This part keeps a paralysed finger up against the powered cover on its back, just behind the fingertip sleeve. Measure from the cover's outer crown, at the rear of two actuator holders that stand 17.9 mm apart. The cover's hem is 25 mm wide and 7.5 mm deep, with a 1.5 mm wall and sides sloping 12°, and the part joins it on the inside. The finger needs room to about 16 mm under the crown. The fingertip sleeve begins 28.7 mm ahead of the datum. Midway between the holders the finger bends 35° about an axis 7.9 mm under the crown. Opening the hand loads the part with about 5 N. It lies on skin, and 60,000 a year are needed.

A loop under the finger carries the 5 N, but it sits on the inside of a bend. At 17.5 mm under the crown the palm side shortens by (17.5 − 7.9) x 0.61 = 5.9 mm as the finger curls, so stiff or wide cloth would bunch there. Stretch knit 1 mm thick gives way and is soft on skin. It is die-cut flat and takes its bow when it is fitted.

At its two upper edges the band is 21.9 mm long, for a good hold on the cover. Under the finger it is cut back to 17.9 mm, which leaves about 11 mm free before the fingertip sleeve.

The upper edges overlap the hem by 2.5 mm on the inside. From there the legs lean in by 5° and run into a round of 10.4 mm outer radius. This follows the finger and leaves 17.0 mm from the crown to the band's inner face.

The part in CadQuery (millimetres):

```python
"""Finger band."""

import math
import cadquery as cq

BACKING = 1.5
KNIT = 1
LEAD_IN = 0.4
AXIS_H, BENT_BACK = 10.2, 5  # degrees that each section is bent back in the open hand
SECTION = 9.5  # length of the fold between two holders in the open hand
COLLAR_L = 7.5
WIDTH, HEM, SKIRT, DEPTH = 25, 7.5, 12, 17.5
HEM_LAP = 2.5
BAND_LAP = 2
BAND_LEAN = 5


def span():
    """The length of cloth from one station to the next."""
    half, bend = (COLLAR_L + SECTION) / 2, math.radians(BENT_BACK / 2)
    return 2 * (half * math.cos(bend) + AXIS_H * math.sin(bend))


def sleeve():
    """The width of a digit's band and pocket, the depth of their rims inside the hem, and their own depth."""
    width = WIDTH - 2 * BACKING - 2 * HEM_LAP * math.tan(math.radians(SKIRT)) + LEAD_IN
    return width, HEM - HEM_LAP, DEPTH - HEM + HEM_LAP


def band():
    """The loop under a digit, just behind its pocket. It is cut back on the palm side so that the digit can curl."""
    (width, rim, depth), length, lean = sleeve(), span(), math.radians(BAND_LEAN)
    cos, sin = math.cos(lean), math.sin(lean)
    radius = round((width / 2 * cos - depth * sin) / (1 - sin), 1)
    inner = radius - KNIT
    leg_length = (width / 2 - radius * cos) / sin
    axis_z = -rim - leg_length * cos + radius * sin

    leg = (
        cq.Workplane(cq.Plane(origin=(0, width / 2, -rim), xDir=(1, 0, 0), normal=(0, cos, -sin)))
        .polyline([(-BAND_LAP, 0), (0, leg_length), (length, leg_length), (length + BAND_LAP, 0)])
        .close()
        .extrude(-KNIT)
    )
    roll = (
        cq.Workplane("YZ")
        .moveTo(radius * cos, axis_z - radius * sin)
        .threePointArc((0, axis_z - radius), (-radius * cos, axis_z - radius * sin))
        .lineTo(-inner * cos, axis_z - inner * sin)
        .threePointArc((0, axis_z - inner), (inner * cos, axis_z - inner * sin))
        .close()
        .extrude(length)
    )
    return roll.union(leg).union(leg.mirror("XZ"))


result = band()
```
